To wash silica gel out of a glass column, a technician feeds in a long, supple needle that jets water. We need the piece that joins this needle to its supply hose.

Take the needle's upper end as the datum, on the common axis. The needle is a PEEK capillary of 1.2 mm outside and 0.8 mm bore, and comes in from below. The hose goes on from above. It measures 6 × 4 mm and is held by a crimped clamp with a 5 mm wide band. With the needle at the column's far end, the joint is within 1 mm of the glass mouth, which narrows to 12 mm. If it dips in, it must not catch there.

The pump gives 300 kPa at most, which pushes the hose off with 0.3 × π/4 × 4² = 3.8 N. The piece is handled wet and meets water, acetone and traces of petrol at 5 to 35 °C. One per tester makes 200 a year.

A plain round piece, turned from 316 stainless bar and passivated, suits 200 a year and withstands water, acetone and petrol.

The body is 7 mm in diameter and 14 mm long, enough to hold in wet fingers and well inside the 12 mm mouth. Its nose has a 1.5 mm chamfer, so it slides off the glass instead of catching.

The needle is glued into a 1.3 mm bore. That leaves 0.05 mm all round for epoxy, over more than 5 mm of length. Above it the bore opens to 2.5 mm through the drill's cone. The needle's end stands about 0.4 mm up in that cone, so adhesive that creeps up gathers round the tube and not in its 0.8 mm bore.

The hose tail is 12 mm long. Its 4.2 mm shank has one cone, 5 mm across, which stretches the 4 mm hose and holds it. Behind the cone 7 mm of plain shank remain, room for the clamp's 5 mm band, and the body's shoulder stops the hose.

CAD program (CadQuery, mm):

```python
"""Needle hub. z = 0 is the needle's upper end."""

import math
import cadquery as cq

DRILL_LIP = math.radians(118 / 2)
TAIL_D = 4.2
TAIL_BORE = 2.5
TAIL_L = 12
HUB_D = 7
HUB_Z = (-6, 8)
HUB_BORE = 1.3


def turned(points):
    """Round piece from the (radius, z) points of its half section."""
    return cq.Workplane("XZ").polyline(points).close().revolve(360, (0, 0), (0, 1))


def barb(root, tip, d):
    """Outline of a hose tail from its root to its tip: a shank of d, with one cone."""
    crest = tip - math.copysign(5, tip - root)
    return [(d / 2, root), (d / 2, crest), (d / 2 + 0.4, crest), (d / 2 - 0.1, tip)]


def drill_point(d):
    """Height of the cone that a twist drill leaves."""
    return d / 2 / math.tan(DRILL_LIP)


nose, root = HUB_Z
tip = root + TAIL_L

hub = turned([
    (0, nose),
    (HUB_D / 2 - 1.5, nose),
    (HUB_D / 2, nose + 1.5),
    (HUB_D / 2, root),
    *barb(root, tip, TAIL_D),
    (0, tip),
])

bore = turned([
    (0, tip),
    (TAIL_BORE / 2, tip),
    (TAIL_BORE / 2, 0),
    (HUB_BORE / 2, -drill_point(TAIL_BORE - HUB_BORE)),
    (HUB_BORE / 2, nose),
    (0, nose),
])

result = hub.cut(bore)
```
